A round glass window, 43 mm across and 2 thick, covers the lens of a crawler's camera, and this part holds it in place. Everything is centred on the lens. The camera's front has a flat recess 51.2 mm wide and 2 deep, which runs across its full 53 mm height, with an O-ring of 39 mm bore and 1.5 mm cord under the glass, in a groove 1.05 mm deep. Four M3 screws pass through the front at 18 mm to each side and 18 mm up and down. The lens needs a clear view 37 mm wide. Gas inside presses the glass outward with up to 1 bar, and the camera may bump into stones and pipe walls under water. Annual need: 120.

The glass must press on its O-ring, yet never be pinched between two metal faces, where it would crack. A plate of 6061-T6, milled and anodised, does this with one stepped hole.

The plate is 51 × 53 mm, to fill the recess, and 4 mm thick. From behind, a 43.2 mm pocket takes the window. It is 2.1 mm deep, so the 2 mm glass keeps 0.1 mm of play and rests on the rubber. The nominal sizes alone don't ensure that: float glass sold as 2 mm may be 0.2 mm thicker, and the metal would then pinch it by 0.1 mm. So the plate's drawing holds the pocket to 2.10 to 2.15 mm, and the windows are ordered, or sorted with a micrometer, at 1.90 to 2.00 mm. The play is then 0.10 to 0.25 mm, and the O-ring stays squeezed by 0.35 to 0.20 mm. In front, a 37 mm opening leaves a lip that overlaps the glass by 3 mm all round. At 1 bar the gas pushes on the 40.5 mm sealed circle with about 130 N, and the lip takes that.

The glass lies 1.9 mm below the plate's face, so a flat wall touches metal first. The four screws sit in the corners, outside the window, with countersunk heads that leave nothing standing out to catch.

The model, in build123d:

```python
"""Bezel."""

from build123d import *

UP = (0, 0, 1)
DOWN = (0, 0, -1)
SIDES = (-1, 1)  # right, left
CLEARANCE = {2: 2.4, 2.5: 2.9, 3: 3.4, 4: 4.5, 5: 5.5, 6: 6.6, 8: 9}  # ISO 273 medium
SUNK_HEAD = 2.24  # ISO 10642: head over thread diameter
CAMERA_H = 53
BEZEL_W = 51
BEZEL_T = 4
LENS_D = 37
GLASS_D = 43
GLASS_T = 2  # ordered or sorted at 1.90 to 2.00
GLASS_PLAY = 0.1  # the window rests on its O-ring, never on metal from both sides
BEZEL_SCREWS = [(side * 18, end * 18) for side in SIDES for end in SIDES]


def facing(point, out, x_dir=None):
    """The place at a point whose z points along out."""
    return Plane(point, x_dir=x_dir, z_dir=out).location


def at(points, out):
    return Locations(*[facing(point, out) for point in points])


def plain_holes(points, out, d, depth):
    with at(points, out):
        Hole(d / 2, depth)


def sunk_holes(points, out, size, depth):
    with at(points, out):
        CounterSinkHole(CLEARANCE[size] / 2, SUNK_HEAD * size / 2, depth, 90)


def seats(points, out, d, depth, lead=0.4):
    """Bores with a lead-in."""
    with at(points, out):
        Hole(d / 2, depth)
        Cone(d / 2, d / 2 + lead, lead, align=(Align.CENTER, Align.CENTER, Align.MAX), mode=Mode.SUBTRACT)


with BuildPart() as bezel:
    with BuildSketch():
        RectangleRounded(BEZEL_W, CAMERA_H, 1)
    extrude(amount=BEZEL_T)
    seats([(0, 0, BEZEL_T)], UP, LENS_D, BEZEL_T)
    plain_holes([(0, 0, 0)], DOWN, GLASS_D + 0.2, GLASS_T + GLASS_PLAY)  # the drawing holds its depth to 2.10 to 2.15
    sunk_holes([(x, y, BEZEL_T) for x, y in BEZEL_SCREWS], UP, 3, BEZEL_T)

result = bezel.part
```
